- Job: one of four pins that join a cross-shaped block to two forks in the universal joint of a motion platform's leg. It carries a taper roller bearing and sets its preload.
- All distances are along the pin's axis from the joint's centre.
- Block: face at 43; bore 30.00 down to a flat seat at 35; below that an M20 × 1.5 thread to 11.
- Shim on that seat, 20 × 28, picked from 0.1 to 1 thick, nominally 0.5.
- Bearing 32006 (30 × 55 × 17): inner ring from 48 to 65, pushed inward to preload it. It must slide on by hand.
- Fork: bore 55, outer face at 70. Old grease leaves here; dirt must stay out.
- Seal lip runs at 44 to 45. Grease comes from the block's middle and must arrive between lip and bearing.
- Load: 26.5 kN across the pin when the leg hits its end buffer; rocking to 40 degrees.
- 192 a year.

The shim alone should set the preload, so the journal is ground to 29.98 and the bearing slides on it. A 54.6 head pushes the inner ring home and closes the fork's bore to a gap of about 0.2 mm, which lets old grease out.

The journal is 29.5 long, from head to shim. The bearing's pressure centre lies 18 mm beyond the block's face, where the bending is 26,500 × 18 / 2,645 = 180 MPa. The thread relief, 17.6 across with a 4 mm grease way, is the weakest section. At 250 N m the pin is drawn up with 72 to 98 kN, depending on friction, and 98,000 / 231 = 424 MPa in tension. So it is 42CrMo4 tempered to 32 HRC, with a 0.8 radius at the relief's shoulder.

Journal, thread and grease way are turned in one chucking. A 2 mm undercut under the head gives the grinding wheel its run-out. The grease way ends in a 2.5 port at 46.5, between lip and bearing. A 14 mm hexagon socket takes the key.

The part in CadQuery (millimetres):

```python
"""Trunnion. Tempered to 32 HRC, and drawn up to 250 N m on its shim with thread lock: 72 to 98 kN, and 480 MPa at most in the relief.
Its head preloads the bearing and closes the ear's bore with a narrow gap, which old grease leaves by.
The origin lies under the head, 65 from the joint's centre, and z points outward."""

import math
import cadquery as cq

JOURNAL_PLAY = 0.02
TAPER = (30, 55, 17, 13)  # bearing 32006: bore, outside, width, width of the cup
JOURNAL_D = TAPER[0] - JOURNAL_PLAY
CUP_SEAT = 48
BLOCK = 86
BLOCK_BORE_H = 8
TRUNNION_HEAD, TRUNNION_THREAD, TRUNNION_KEY = (54.6, 7), (20, 1.5, 21), (14, 10)
RELIEF, UNDERCUT = (4, 0.8, 30), (2, 0.3)  # the thread's relief, DIN 76 B: long, radius, slope; the grinding wheel's run-out: wide, deep
SHIM, SHIM_SEAT = (20, 28, 0.5), BLOCK / 2 - BLOCK_BORE_H  # DIN 988, picked from 0.1 to 1 thick to preload the bearings
TRUNNION_L = CUP_SEAT + TAPER[2] - SHIM_SEAT - SHIM[2]  # head to shoulder
GREASE_WAY = 4
GREASE_PORT = (2.5, 46.5)


def tan(a):
    return math.tan(math.radians(a))


TRUNNION_TIP, UNDERCUT_R = -TRUNNION_L - TRUNNION_THREAD[2], JOURNAL_D / 2 - UNDERCUT[1]
CREST_R, CREST_Z = TRUNNION_THREAD[0] / 2, TRUNNION_TIP + 0.8 * TRUNNION_THREAD[1]
ROOT_R = CREST_R - 0.8 * TRUNNION_THREAD[1]
RELIEF_Z = -TRUNNION_L - RELIEF[0]
TRUNNION = [(0, TRUNNION_TIP), (ROOT_R, TRUNNION_TIP), (CREST_R, CREST_Z), (CREST_R, RELIEF_Z), (ROOT_R, RELIEF_Z + (CREST_R - ROOT_R) / tan(RELIEF[2])), (ROOT_R, -TRUNNION_L),
            (JOURNAL_D / 2 - 0.5, -TRUNNION_L), (JOURNAL_D / 2, 0.5 - TRUNNION_L), (JOURNAL_D / 2, -UNDERCUT[0]), (UNDERCUT_R, -UNDERCUT[0]), (UNDERCUT_R, 0),
            (TRUNNION_HEAD[0] / 2, 0), (TRUNNION_HEAD[0] / 2, TRUNNION_HEAD[1] - 1), (TRUNNION_HEAD[0] / 2 - 1, TRUNNION_HEAD[1]), (0, TRUNNION_HEAD[1])]
GREASE_PORT_Z = GREASE_PORT[1] - CUP_SEAT - TAPER[2]
GREASE_WAY_L = GREASE_PORT_Z + GREASE_PORT[0] - TRUNNION_TIP

# the relief's corner at the shoulder
relief_corner = cq.selectors.BoxSelector(
    (-CREST_R, -CREST_R, -TRUNNION_L - 0.5), (CREST_R, CREST_R, -TRUNNION_L + 0.5), boundingbox=True
)
head = cq.Workplane("XY", origin=(0, 0, TRUNNION_HEAD[1]))
tip = cq.Workplane("XY", origin=(0, 0, TRUNNION_TIP))
port = cq.Workplane("YZ", origin=(0, 0, GREASE_PORT_Z))

pin = (
    cq.Workplane("XZ")
    .polyline(TRUNNION)
    .close()
    .revolve(360, (0, 0, 0), (0, 1, 0))
    .edges(relief_corner)
    .fillet(RELIEF[1])
    .cut(head.polygon(6, TRUNNION_KEY[0] / math.cos(math.radians(30))).extrude(-TRUNNION_KEY[1]))
    .cut(head.circle(TRUNNION_KEY[0] / 2).extrude(-TRUNNION_KEY[1] - 3))
    .cut(tip.circle(GREASE_WAY / 2).extrude(GREASE_WAY_L))
    .cut(port.circle(GREASE_PORT[0] / 2).extrude(JOURNAL_D))
)

result = pin
```
